A welding positioner's torch hangs from an upright post, and this arm carries the post out from a flat steel plate, 76 mm wide, 40 mm high and 5 mm thick, on the machine's side. At the arm's outer end is an upright round socket, 38 mm across and 44 mm high, whose axis must be 177 mm from the plate's face. Post and holder weigh under 2 kg, and the torch with its lead another 2 kg, up to 232 mm from the post and 470 mm above the arm. The torch must not sag visibly. Make 400 a year.

The worst case is the torch straight out ahead: 20 N at 409 mm plus 20 N at 177 mm, about 11.7 Nm at the plate. Because the torch may also swing to the side and twist the arm, a closed section is right.

Square tube of 25 x 25 x 2 mm in S235 is stressed to only 10 MPa. Stiffness matters more. The end turns by about 0.0004 rad, which moves the torch 0.2 mm at its height, too little to see.

The tube is sawn, and its outer end is coped to a 19 mm radius so that it fits round the socket and can be welded all along the joint. It is 158 mm long at the middle and just under 163 mm at the sides. Plate and socket close both ends, so a 4 mm hole underneath lets hot air out during welding and painting.

CAD program (build123d, mm):

```python
"""Mast arm."""

from build123d import *

ARM_SIDE, ARM_WALL, ARM_R, ARM_L = 25, 2, 3, 177
SOCKET_D = 38
DOWN_FROM_TOP = (Align.CENTER, Align.CENTER, Align.MAX)
ARM_VENT, ARM_VENT_X = 4, 30  # underneath

with BuildPart() as arm:
    with BuildSketch(Plane.YZ):
        RectangleRounded(ARM_SIDE, ARM_SIDE, ARM_R)
        RectangleRounded(ARM_SIDE - 2 * ARM_WALL, ARM_SIDE - 2 * ARM_WALL, ARM_R - ARM_WALL, mode=Mode.SUBTRACT)
    extrude(amount=ARM_L - ARM_SIDE / 2 - 1)
    with Locations((ARM_L, 0)):
        Cylinder(SOCKET_D / 2, ARM_SIDE, mode=Mode.SUBTRACT)
    with Locations((ARM_VENT_X, 0, 0)):
        Cylinder(ARM_VENT / 2, ARM_SIDE, align=DOWN_FROM_TOP, mode=Mode.SUBTRACT)

result = arm.part
```
